A bevel pinion has to be set along its axis until it meshes correctly with its wheel. This part carries the pinion shaft's bearings and moves with them inside a fixed mount. Distances count from the gear case's face, at mid-setting.

- Mount: Ø80 bore from 2 to 82 mm, with a radial M8 set screw at 32 mm.
- Two ball bearings 40 × 68 × 15, starting at 5 and 46 mm. A 26 mm spacer separates their inner rings, and a nut on the shaft clamps the rings together.
- Setting range: 2 mm each way. It must be possible to lock the position, loosen it and set it again.
- Load: 1.64 kN on the teeth, 80.5 mm before the first bearing's centre. That puts 4.9 kN on the first bearing and 3.2 kN on the second. The pinion's thrust also passes through this part.
- Yearly need: 600.

A plain tube can do this job if it slides closely and its lock leaves no marks on the sliding surface. Its outside is Ø79.97, which gives 0.03 mm of play in the mount. It is 57 mm long and has room for 2 mm of movement towards the case.

Each bearing is pressed into a Ø67.975 seat from its own end. Between the seats a Ø62 bore leaves two shoulders 26 mm apart, the same as the spacer between the inner rings. The nut can then be tightened without loading the balls sideways, and thrust in either direction meets a shoulder.

Outside, a waist of Ø76 lies under the set screw. It is 12 mm wide: 8 for the screw and 2 at each side for the setting. The screw's dents stay 2 mm below the sliding surface, and 7 mm of wall remains under them.

C45 tube saves boring out solid bar, and all the fits are turned.

The part in build123d (millimetres):

```python
"""Pinion sleeve. Carries the pinion's two 6008 bearings. It is slid in or out to the pinion's mounting distance, and locked by a set screw.
z runs away from the gear case; at mid-setting z = 0 lies 2 mm outside the case's face."""

from build123d import *

N7 = 0.025
CUT = Mode.SUBTRACT
ON_BASE = (Align.CENTER, Align.CENTER, Align.MIN)
FACING = Plane.XZ  # sketches in x and z, as seen from the front


def boss(d, z0, z1, places=(Pos(),), mode=Mode.ADD):
    """A round boss from z0 to z1 along the axis of each place."""
    with Locations(*[p * Pos(0, 0, z0) for p in places]):
        Cylinder(d / 2, z1 - z0, align=ON_BASE, mode=mode)


def bore(d, z0, z1, places=(Pos(),)):
    boss(d, z0, z1, places, CUT)


def outline(points, radius=0):
    """A sketch through corners (u, v) or (u, v, radius)."""
    with BuildSketch(mode=Mode.PRIVATE) as sketch:
        with BuildLine():
            Polyline(*[p[:2] for p in points], close=True)
        make_face()
        for p in points:
            if r := p[2] if len(p) > 2 else radius:
                fillet(sketch.vertices().sort_by_distance((*p[:2], 0))[0], r)
    return sketch.sketch


def turned(points, mode=Mode.ADD, at=Pos()):
    """Revolves an outline of (diameter, z) about z."""
    revolve(at * (FACING * outline([(p[0] / 2, *p[1:]) for p in points])), Axis.Z.located(at), mode=mode)


def stepped(start, steps, lead=0.5):
    """A shaft from z = start through steps of (diameter, z where it ends), both ends chamfered."""
    points, z = [], start
    for d, end in steps:
        points, z = points + [(d, z), (d, end)], end
    first, last = steps[0][0], steps[-1][0]
    turned([(0, start), (first - 2 * lead, start), (first, start + lead), *points[1:-1], (last, z - lead), (last - 2 * lead, z), (0, z)])


def neck(root, z0, z1, radius=0):
    """A clip groove or a thread's relief in a shaft."""
    turned([(root, z0, radius), (root + 6, z0), (root + 6, z1), (root, z1, radius)], CUT)


SLEEVE_WAIST = (76, 24, 36)

with BuildPart() as sleeve:
    stepped(2, [(79.97, 59)], 1)
    bore(62, 0, 60)
    bore(68 - N7, 0, 18)
    bore(68 - N7, 44, 60)
    neck(*SLEEVE_WAIST)

result = sleeve.part
```
